Behind the bay of a plug-in surge module sits a socket with three sprung contacts. They drop in from the back, and your part shuts them in for good.

Datum: centre of the socket's flat back, z forward. The back is 17.3 x 22.5 mm overall. Chambers 7.5 x 5.8 open in it at (-2, ±7) and (2, 0). Each contact's base, 0.7 mm thick, rests against a step, and its back lies at z 1. It must not rattle. The tails, 0.7 x 4.8, leave backward at (-6.65, ±7) and (6.65, 0), and bare 2 mm wires cross behind, centred on z -7.5.

Plugging the module in pushes on the contacts with up to 45 N in all. The contacts are at mains voltage, so the part must insulate the poles from each other and be self-extinguishing. Yearly need: 20,000.

Three pads do the clamping. Each is 7.1 x 5.4 mm at its foot and 1 mm high, so it plugs its chamber with 0.2 mm of play a side and presses the contact's base on its step. It also lengthens the surface path from pole to pole.

The plate is 20 x 26.4 mm, a little larger than the socket's back, and 1.6 thick. It is moulded in PC V0 and welded on, as nobody needs to open it.

If only its two ends held it, 45 N in the middle of a 22.5 mm span would bend the bare plate about 0.7 mm. Held all round its rim it would still bend about 0.2 mm, and the contacts would come loose. Two ribs, 1.2 mm thick and 3.5 deep, run behind the columns of contacts and cut the 0.7 mm to about 0.1 mm, even with only the ends held. They end at z -5.1, 1.4 mm clear of the wires.

Slots of 1.2 x 5.2 mm pass the tails with room for their tolerance.

The part in CadQuery (millimetres):

```python
"""Outlet cover."""

from math import copysign
import cadquery as cq

SKIN = 1.6
PLAY = 0.2
DRAFT = 0.5
RIB = 1.2
PIN_SPAN = 14
EARTH_OFF = 4
POLES = {"line": (-EARTH_OFF / 2, -PIN_SPAN / 2), "earth": (EARTH_OFF / 2, 0), "neutral": (-EARTH_OFF / 2, PIN_SPAN / 2)}
CHAMBER = (7.5, 5.8)
PAD_H = 1
COVER_W, COVER_H, COVER_RIB, TAIL_SLOT = 20, 26.4, 3.5, (1.2, 5.2)
TAIL_X = 4.65
TAILS = [(x + copysign(TAIL_X, x), y) for x, y in POLES.values()]


def level(z):
    """Workplane at height z, facing down."""
    return cq.Workplane(cq.Plane(origin=(0, 0, z), xDir=(1, 0, 0), normal=(0, 0, -1)))


def contact_pads():
    # Each plugs a chamber, seats its contact and lengthens the creepage between poles
    return (
        cq.Workplane("XY")
        .pushPoints(list(POLES.values()))
        .rect(*(size - 2 * PLAY for size in CHAMBER))
        .extrude(PAD_H, taper=2)
    )


# Clamps the three contacts of the surge socket, and is welded on
cover = level(0).rect(COVER_W, COVER_H).extrude(SKIN, taper=DRAFT)

# a rib behind each column of contacts takes the pins' push
ribs = (
    level(-SKIN)
    .rarray(EARTH_OFF, 1, 2, 1)
    .rect(RIB, COVER_H - SKIN)
    .extrude(COVER_RIB, taper=DRAFT)
)

tail_slots = cq.Workplane("XY").pushPoints(TAILS).rect(*TAIL_SLOT).extrude(-SKIN)

result = cover.union(ribs).cut(tail_slots).union(contact_pads())
```
